In a burette's switching valve, this rotor connects the syringe either to the supply bottle or to the dosing tip, a quarter turn apart, and never bottle to tip. It turns in a 14.1 mm bore on a flat, polished PCTFE seat. The seat has three 1.5 mm holes on a 4 mm radius: the syringe's in the middle, the other two 90 degrees to either side. The driving stem bears on the rotor 6 mm behind the seat, with a key 2 mm thick and 1.7 mm long across its face, centred 1 mm off the axis. When the syringe is connected to the tip, the key lies off the axis toward the tip's hole and runs parallel to the radius through the syringe's hole. A spring presses through the stem with 80 N, and the liquid, dilute acid, alkali or salt solution, reaches 2 bar. At 1,500 a year, it must seal without grease.

Sealing dry against PCTFE, in acid and alkali, calls for PTFE: it is inert, slides with little friction and beds into the seat. It is turned to 14 mm diameter and 6 mm thick, and its face is polished flat last.

A groove on the 4 mm radius, 1.5 mm wide and 1.2 mm deep, spans 90 degrees between its end centres. It joins the syringe to one neighbour at a time; the outer two holes are 180 degrees apart, so it can't join them even in mid-turn.

A bevel cuts the sealing face to 12.5 mm. Less the groove, about 111 mm² remain, and 80 N gives 0.72 MPa, over three times the liquid's pressure. Outside the groove a land of 1.5 mm is left.

The slot in the back is 2.05 mm wide and 2 mm deep, so the key doesn't bottom. It lies 1 mm off centre like the key, so the rotor can't be fitted half a turn out. Above the groove, 2.8 mm of PTFE remains.

CAD program (build123d, mm):

```python
"""Valve rotor. Along z from the sealing face; its channel joins the syringe port to one side port."""

from build123d import *

HIGH = (Align.CENTER, Align.CENTER, Align.MAX)
TANG_T = 2
PORT_R = 4
PASSAGE = 1.5
ROTOR_D = 14
ROTOR_T = 6


def outline(points):
    """A face inside (u, v) corners; a third number rounds that corner."""
    with BuildSketch() as face:
        Polygon(*[p[:2] for p in points], align=None)
        for u, v, radius in (p for p in points if len(p) > 2):
            fillet(face.vertices().sort_by_distance((u, v, 0))[0], radius)
    shape = face.face()
    return shape if shape.normal_at().Z > 0 else -shape


def turned(profile, plane=Plane.XZ, axis=Axis.Z):
    """The solid of revolution of an (r, z) profile."""
    with BuildPart() as body:
        with BuildSketch(plane):
            add(outline(profile))
        revolve(axis=axis)
    return body.part


CHANNEL_DEEP, KEY_DEEP, KEY_SLOT, KEY_OFF = 1.2, 2, TANG_T + 0.05, 1
ROTOR = [(0, 0), (6.25, 0), (ROTOR_D / 2, 0.75), (ROTOR_D / 2, ROTOR_T), (0, ROTOR_T)]

with BuildPart() as rotor:
    add(turned(ROTOR))
    with BuildSketch():
        SlotArc(Edge.make_circle(PORT_R, start_angle=0, end_angle=90), PASSAGE)
    extrude(amount=CHANNEL_DEEP, mode=Mode.SUBTRACT)
    with Locations((KEY_OFF, 0, ROTOR_T)):
        Box(KEY_SLOT, 20, KEY_DEEP, align=HIGH, mode=Mode.SUBTRACT)

result = rotor.part
```
